- Connects six parallel lithium cells in series with the next six, inside a trolley's battery.
- The 12 cell ends form two columns of six, 19.5 mm apart both ways, in one plane.
- Plastic posts 10.5 mm square rise between every four cells.
- Current: 54 A in steady work and 84 A for seconds, spread over the six pairs.
- A thin balancing lead is soldered on 67 mm from the middle of the columns' length, in line with one column and clear of the cells.
- Dry, sealed case with vibration.
- 3,600 a year.

Current crosses from each cell to its neighbour in the other column, so the link is a ladder with six rungs, one for each pair. At the peak a rung carries 84 / 6 = 14 A.

I use plated steel battery strip, 0.3 mm thick, because it spot welds readily to the cells. A rung 8 mm wide has 2.4 mm² of metal. Over 19.5 mm at about 0.13 Ω mm²/m its resistance is 1.1 mΩ, so it makes 0.2 W at 14 A, and only for seconds.

Five windows of 11.5 mm square clear the posts by 0.5 mm all round. The ladder is 27.5 × 105.5 mm. One side continues as an 8 mm tab to 70 mm from the middle, which puts the soldered lead well away from the cells. The flat outline is laser cut, and the strip arrives already plated.

The part in CadQuery (millimetres):

```python
"""Cell link. A ladder of strip that is spot welded to two columns of cells, with a tab for the balancer's lead."""

import cadquery as cq

CELL_PITCH = 19.5
CELL_ROWS = 6
STRIP_W = 8
STRIP_T = 0.3
STRIP_TAB = 67
STRIP_L = (CELL_ROWS - 1) * CELL_PITCH + STRIP_W

window = CELL_PITCH - STRIP_W

plate = (
    cq.Workplane("XY")
    .rect(CELL_PITCH + STRIP_W, STRIP_L)
    .extrude(STRIP_T)
    .edges("|Z")
    .fillet(1)
)
tab = (
    cq.Workplane("XY")
    .center(CELL_PITCH / 2, (STRIP_TAB + 3) / 2)
    .rect(STRIP_W, STRIP_TAB + 3)
    .extrude(STRIP_T)
)
windows = (
    cq.Workplane("XY")
    .rarray(CELL_PITCH, CELL_PITCH, 1, CELL_ROWS - 1)
    .rect(window, window)
    .extrude(STRIP_T)
)

result = plate.union(tab).cut(windows)
```
